Where a flat lead of three 1.3 mm cores leaves a servo's case, dust must stay out and a tug mustn't reach the solder joints. Taking the case's end face and its joint with the lid as zero, the opening is 6.5 mm wide and 2.7 high in a wall 2.65 thick, with the lead's centre 1.5 up; a groove 1.2 deep crosses the end face just above it, from 2.7 to 3.7. The opening also breaks a lip that enters the lid by 0.8 mm, rounded to 9.12 mm about an axis 10 mm inside the end face, and since the case slides through a tight cut-out with this end first, nothing may stand out; 1,500 a year.

Sealing and gripping at once ask for something soft that stands grease: nitrile rubber, compression moulded.

The body is 6.8 mm wide and its neck 3.0 high, 0.3 more than the opening each way. The lid squeezes it shut, and that pressure also closes the slot on the lead. The slot, 3.9 x 1.3 mm, is the lead's own size, and a blade in the mould forms it.

Two flanges hold it in the wall. The inner one is 1 mm thick and bears on the inside of the wall. The outer one fills the groove above the opening and ends level with the case, so nothing catches in the cut-out.

The flanges hold the grommet, but the rubber holds the lead only by friction, and that is too little for a tug. The 1.7 mm of rubber above and below the lead takes up the whole 0.3 mm, or 18%; at about 5 MPa it presses with 0.9 MPa on two flats of 3.9 x 1.45 mm, or 10 N in all; at a friction of 0.5 the lead slips at about 5 N, where a plug pulled out by its wires can take 20. So a 2.5 mm nylon cable tie goes round the lead against the inner flange, inside the case. Pulled to 30 N, of which creep may leave half, it presses on the lead with 2π x 15 = 94 N in all; at a friction of 0.3 it holds 28 N. Its head goes on top of the lead, where it reaches about 5 mm up and can't follow the lead through an opening 2.7 high. Between the tie and the solder joints the cores keep a bow, which takes up what the flange yields.

A foot 0.8 mm high follows the lip's curve and fills the break in it, so the lid's seal has an unbroken edge to press on.

The model, in CadQuery:

```python
"""Grommet. The origin is the middle of the lid's underside, with Z up from the lid: the case's end face is at y = 20.25, its joint with the lid at z = 4.4."""

import cadquery as cq

LENGTH = 40.5
WIDTH = 20
LID_TOP = 4.4
PILOT_PLAY = 0.03  # a side, between the case pieces
OUTPUT_Y = LENGTH / 2 - WIDTH / 2
EAR_SPAN = 54.5
GROOVE_Z = 7.1
GROOVE_W = 1
GROOVE_DEPTH = 1.2
LIP_Z = 3.6
MOUTH_R = 9.15
BAY_END = 17.6
WIRE_D = 1.3
LEAD_Z = 5.9
NOTCH_W, NOTCH_Z, GROMMET_FLANGE = 6.5, GROOVE_Z, 1
GROMMET_SQUEEZE = 0.3  # moulded this much wider and higher than its notch, so that it seals; a cable tie behind the inner flange holds the lead


def grommet_body():
    """Inner flange, neck, and an outer flange that lies flush in the lowest fin groove. Its foot closes the gap in the middle case's lip."""
    width, neck = NOTCH_W + GROMMET_SQUEEZE, NOTCH_Z + GROMMET_SQUEEZE
    inner, outer, top = BAY_END - GROMMET_FLANGE, LENGTH / 2, GROOVE_Z + GROOVE_W
    body = (
        cq.Workplane("YZ")
        .polyline([(inner, LID_TOP), (outer, LID_TOP), (outer, top), (outer - GROOVE_DEPTH, top), (outer - GROOVE_DEPTH, neck),
                   (BAY_END, neck), (BAY_END, top), (inner, top)])
        .close()
        .extrude(width / 2, both=True)
    )
    foot = (
        cq.Workplane("XY", origin=(0, OUTPUT_Y, LIP_Z))
        .circle(MOUTH_R - PILOT_PLAY)
        .extrude(LID_TOP - LIP_Z)
        .intersect(
            cq.Workplane("XY", origin=(0, BAY_END + WIDTH / 2, LIP_Z))
            .rect(width, WIDTH)
            .extrude(LID_TOP - LIP_Z)
        )
    )
    return body.union(foot)


lead = (
    cq.Workplane("XZ", origin=(0, 0, LEAD_Z))
    .slot2D(3 * WIRE_D, WIRE_D)
    .extrude(-EAR_SPAN / 2)
)

result = grommet_body().cut(lead)
```
